- 60 a year, one on each drone.
- It hangs the video aerial straight down from an arm: a level tube, 25 mm outside, with no hole available. Its axis is the datum.
- The aerial weighs 10 g, reaches 113 mm below its mounting panel, and is screwed on and off by hand.
- It screws to an angled SMA jack: 1/4-36 thread (6.35 mm), made for a 2 mm panel, with a body 8 mm square and 7 mm high behind the panel. A thin lead leaves the body sideways, across the arm.
- The jack must not turn while the aerial is screwed on.
- Place along the arm is set at assembly and must then hold against vibration.
- Landings load the aerial with about 1 N.
- Full sun.

With no hole to use, the part grips the tube all round. It is a barrel 36 mm long with a 25.1 mm bore, slit on one side and pinched by an M3 screw, so it slides to its place and then stays.

The jack goes in from the bore before the collar meets the tube. It sits in a keel below, in a channel 8.4 mm wide whose walls stop the 8 mm body from turning. The keel's underside lies 22 mm from the tube's axis. That is the tube's 12.5 mm, 0.5 mm of air, the 7 mm body and a 2 mm floor, which is the panel the jack needs. The thread passes through a 6.5 mm hole, and the channel opens to one side for the lead.

Loads are small and the shape is awkward to machine, so I print it in ASA, which stands sun. The bore is upright in printing, so the layers run round the tube and the pinch doesn't split them. The channel needs a support.

The model, in CadQuery:

```python
"""Aerial collar, drawn upside down: the tube's axis is x, and the keel points to +z. The jack goes into the keel from the bore, with its lead toward -y."""

import cadquery as cq

M3_CLEAR = 3.4
SHEET = 2  # the keel's floor, which is the jack's panel
TUBE_D = 25
TUBE_R = TUBE_D / 2
COLLAR_L, COLLAR_D, COLLAR_END_D, COLLAR_BORE = 36, 34, 30, 25.1
KEEL_W, KEEL_H = 12, 22
LUG_AT, LUG_L, LUG_H, LUG_SLIT = 21, 12, 10, 1.5  # pinch lugs on the far side
SMA_HOLE = 6.5
JACK_H = 7
JACK_CHANNEL = 8.4


def collar_body():
    """A barrel with a keel, slit on one side and pinched by a screw."""
    taper = (COLLAR_D - COLLAR_END_D) * 2
    barrel = (
        cq.Workplane("XY")
        .polyline([(-COLLAR_L / 2, 0), (COLLAR_L / 2, 0), (COLLAR_L / 2, COLLAR_END_D / 2), (COLLAR_L / 2 - taper, COLLAR_D / 2),
                   (taper - COLLAR_L / 2, COLLAR_D / 2), (-COLLAR_L / 2, COLLAR_END_D / 2)])
        .close()
        .revolve(360, (0, 0, 0), (1, 0, 0))
    )
    keel = (
        cq.Workplane("XZ")
        .polyline([(-COLLAR_L / 2 + 1, TUBE_R), (COLLAR_L / 2 - 1, TUBE_R), (KEEL_W / 2, KEEL_H), (-KEEL_W / 2, KEEL_H)])
        .close()
        .extrude(KEEL_W / 2, both=True)
    )
    lugs = (
        cq.Workplane("XY")
        .polyline([(-COLLAR_L / 2 + 1, TUBE_R), (COLLAR_L / 2 - 1, TUBE_R), (LUG_L / 2 - 2, LUG_AT + 4), (2 - LUG_L / 2, LUG_AT + 4)])
        .close()
        .extrude(LUG_H / 2, both=True)
    )
    bore = cq.Workplane("YZ").circle(COLLAR_BORE / 2).extrude(COLLAR_L, both=True)
    slit = cq.Workplane("XY", origin=(0, LUG_AT, 0)).box(2 * COLLAR_L, LUG_AT, LUG_SLIT)
    screw = cq.Workplane("XY", origin=(0, LUG_AT, 0)).circle(M3_CLEAR / 2).extrude(LUG_H, both=True)
    return barrel.union(keel).union(lugs).cut(bore).cut(slit).cut(screw)


jack_channel = (
    cq.Workplane("XY", origin=(0, JACK_CHANNEL / 2 - COLLAR_D, KEEL_H - SHEET - JACK_H - 6))
    .box(JACK_CHANNEL, COLLAR_D, JACK_H + 6, centered=(True, False, False))
)
sma_hole = cq.Workplane("XY").circle(SMA_HOLE / 2).extrude(KEEL_H)

result = collar_body().cut(jack_channel).cut(sma_hole)
```
